This tube holds the nozzles of a three-stage air ejector and ends as its diffuser. Distances run downstream from its mouth.

Inside: the drive nozzle's flange bears on the mouth with 67 N, clocked and snapped there. Two nozzles push in from the mouth and stop at 17 and 43.5, each with an O-ring just behind. Suction gaps lie at 12.5–14, 38–40.5 and from 77, where the last nozzle ends, 8.6 mm across. Rubber leaves line the bore at 26.4–38.7 and 52.9–65.2 and must shut the second and third inlets against 75 kPa; they cover both sides, centred 90° from the drive nozzle's keys.

Outside: a chamber at least 19 mm wide to 41, then an 18 mm bore to 86.5, both under vacuum. A 16 mm sealing bore runs from 89 to 103.5, closes by a cone of 30° a side to 14.5 mm, and continues to 143.

Damp air. 1,500 a year.

Inlets on opposite sides suggest a split mould: its halves form the windows, and two cores meeting in the diffuser's throat form the inside. I use PA6, whose give lets the mouth spring over the drive nozzle's barbs.

The bore starts at 14.8 mm and narrows by half a degree a side. At 17 and 43.5 it steps down 0.6 mm in a short cone that stops a nozzle and leads its O-ring in. The first inlet is one pair of windows. The other two are split by a bar about 0.8 mm wide, which backs the leaf against the vacuum.

Four vanes centre the last nozzle's tip. The diffuser opens from 9 to 12 mm over 54 mm, about 1.6° a side.

Two O-rings in the 16 mm bore part vacuum from exhaust; their grooves are turned after moulding, so no seam runs under them. The last rib ends in a cone on the holder's shoulder: 67 N on 28 mm² is 2.4 MPa.

The part in CadQuery (millimetres):

```python
"""Cartridge body."""

import math
import cadquery as cq

EDGE = 0.3
DRAFT = 0.5
RELEASE = 0.1  # the draft of a short moulded face, as a length
MOULD_PLAY = 0.2  # the clearance of a moulded fit
GROOVE_W = 2.2
BLOCK_L = 86
CHAMBER_X = -12
END_FLOAT = 1.5  # room for the polyamide cartridge to swell; the feed presses it on the holder's shoulder
FUNNEL = 30  # half angle of the cones that guide the cartridge into chamber, seat and holder
SEAL_BORE_D = 16
SEAL_BORE_TO = 51.5
EXHAUST_D = 14.5
MOUTH_D, BORE_STEP, SEAT_L, BODY_L = 14.8, 0.6, 0.6, 140  # each step is a cone that stops a nozzle and leads its O-ring in
SLEEVE, SLEEVE_TAPER = ((16.5, 17), (16, 43.5), (15, 81)), 1  # outside diameter, and how far it runs
DIFFUSER_FROM, DIFFUSER_BELL_D, DIFFUSER_THROAT, DIFFUSER_THROAT_D = 80, 11, 86, 9
DIFFUSER_NECK_D, DIFFUSER_NECK, DIFFUSER_EXIT_D, DIFFUSER_WALL = 12.4, 86, 12, 1
TIP_LAND, TIP_LEAD = 0.5, 3
VANES, VANE_W, VANE_FROM, VANE_RAMP = 4, 1, 71, 3.5  # centre the third nozzle's tip
LAND_D, RIB_W, BODY_GROOVE_D, RING_PITCH = 15.7, 1.5, 13.6, 7.5
WINDOW_W, WINDOW_R, WINDOW_DRAFT = 7.5, 1.5, 2
FIRST_WINDOW = (7, 13)
FLAP_WINDOWS = ((6.1, 9.6), (10.9, 14.4))  # from the flap's ring; the bar between them backs the leaf against the vacuum
SNAP_AT = 2.5
SNAP_L = 2
SNAP_SLOT_R = 0.8
VEE_W, VEE_TIP_W, VEE_L = 4, 0.8, 2.2  # keys that clock the drive nozzle in the body's mouth
NOZZLE_FLANGE_H = 1.5
SECOND = dict(steps=0, seat=17)
THIRD = dict(steps=1, seat=43.5, tube_d=8.6)
FLAP_AT = 5.2
MOUTH_X = CHAMBER_X + END_FLOAT + NOZZLE_FLANGE_H
BODY_STOP = BLOCK_L / 2 + SEAL_BORE_TO - MOUTH_X
BODY_RINGS = [BODY_STOP - RIB_W - GROOVE_W / 2 - k * RING_PITCH for k in (1, 0)]
WINDOWS = [FIRST_WINDOW] + [(stage["seat"] + FLAP_AT + first, stage["seat"] + FLAP_AT + last) for stage in (SECOND, THIRD) for first, last in FLAP_WINDOWS]


def slope(angle):
    return math.tan(math.radians(angle))


def half_section(corners, origin=(0, 0, 0)):
    """A closed outline on the XZ plane through (radius, height) corners."""
    return cq.Workplane("XZ", origin=origin).polyline(corners).close()


def turned(corners, at=0):
    """The half section revolved about the Z axis, raised to a height."""
    return half_section(corners, (0, 0, at)).revolve(360, (0, 0, 0), (0, 1, 0))


def side_openings(width, height, radius, at, draft):
    """Cutter for a pair of opposite rounded openings that widen outwards."""
    outline = cq.Sketch().rect(width, height).vertices().fillet(radius).reset()
    return cq.Workplane("YZ", origin=(0, 0, at)).placeSketch(outline).extrude(MOUTH_D, both=True, taper=-draft)


def funnel_l(wide_d, narrow_d):
    return (wide_d - narrow_d) / 2 / slope(FUNNEL)


def bore_r(at, steps):
    """Radius of the cartridge body's drafted bore, behind so many nozzle seats."""
    return (MOUTH_D - steps * BORE_STEP) / 2 - at * slope(DRAFT)


def seat_cone(stage):
    """The two corners of a nozzle's seat in the cartridge body."""
    seat, steps = stage["seat"], stage["steps"]
    return [(bore_r(seat, steps), seat), (bore_r(seat + SEAT_L, steps + 1), seat + SEAT_L)]


def body_passage():
    """Corners of the cartridge body's inside, from its mouth to the diffuser's throat."""
    lead_in = [(bore_r(0, 0) + EDGE, 0), (bore_r(2 * EDGE, 0), 2 * EDGE)]
    seats = seat_cone(SECOND) + seat_cone(THIRD)
    bell = [(bore_r(DIFFUSER_FROM, 2), DIFFUSER_FROM), (DIFFUSER_BELL_D / 2, DIFFUSER_FROM), (DIFFUSER_THROAT_D / 2, DIFFUSER_THROAT)]
    return lead_in + seats + bell


def vee_keys(play=0.0):
    """Corners of the drive nozzle's keys, and with play those of their notches."""
    root, tip = (VEE_W + play) / 2, (VEE_TIP_W + play) / 2
    return [(-root, 0), (root, 0), (tip, VEE_L + play), (-tip, VEE_L + play)]


starts = [0] + [end + SLEEVE_TAPER for _, end in SLEEVE]
sleeve = [(d / 2, at) for (d, end), start in zip(SLEEVE, starts) for at in (start, end)]
neck, exit_r = DIFFUSER_NECK_D / 2, DIFFUSER_EXIT_D / 2
diffuser = [(neck, DIFFUSER_NECK), (neck, BODY_STOP), (exit_r + DIFFUSER_WALL, BODY_L - TIP_LEAD), (exit_r + TIP_LAND, BODY_L), (exit_r, BODY_L)]
near, far, land, floor = GROOVE_W / 2, GROOVE_W / 2 + RIB_W, LAND_D / 2, BODY_GROOVE_D / 2
ribs = [(neck - EDGE, -far - RELEASE), (land, -far), (land, -near), (floor, -near), (floor, near), (land, near), (land, far), (neck - EDGE, far)]
stop_from, stop_to = (BODY_STOP + funnel_l(SEAL_BORE_D, d) for d in (LAND_D, EXHAUST_D))
stop = [(neck - EDGE, BODY_STOP), (land, BODY_STOP), (land, stop_from), (EXHAUST_D / 2, stop_to), (neck - EDGE, stop_to + RELEASE)]
guide, wall = (THIRD["tube_d"] + MOULD_PLAY) / 2, bore_r(VANE_FROM, 2) + RELEASE
vane = [(wall, VANE_FROM), (guide, VANE_FROM + VANE_RAMP), (guide - 2 * RELEASE, DIFFUSER_THROAT), (DIFFUSER_BELL_D / 2, DIFFUSER_THROAT), (wall, DIFFUSER_FROM)]

body = turned(sleeve + diffuser + body_passage()[::-1])
# Two pairs of ribs carry the exhaust seals; the last rib ends in a cone that bears on the holder's shoulder
for at in BODY_RINGS:
    body = body.union(turned(ribs, at))
body = body.union(turned(stop))
# Vanes lead the third nozzle's tip onto the axis
vane_blade = half_section(vane, (0, VANE_W / 2, 0)).extrude(VANE_W)
for k in range(VANES):
    body = body.union(vane_blade.rotate((0, 0, 0), (0, 0, 1), (k + 1 / 2) * 360 / VANES))
# Notches for the drive nozzle's keys
body = body.cut(half_section(vee_keys(MOULD_PLAY), (0, MOUTH_D, 0)).extrude(2 * MOUTH_D))
# Two slots take the drive nozzle's barbs; they are as wide as the windows, so that the mouth springs over the barbs
body = body.cut(side_openings(WINDOW_W, SNAP_L + 2 * MOULD_PLAY, SNAP_SLOT_R, SNAP_AT + SNAP_L / 2, DRAFT))
# Suction windows, on both sides of each stage
for first, last in WINDOWS:
    body = body.cut(side_openings(WINDOW_W, last - first, WINDOW_R, (first + last) / 2, WINDOW_DRAFT))

result = body
```
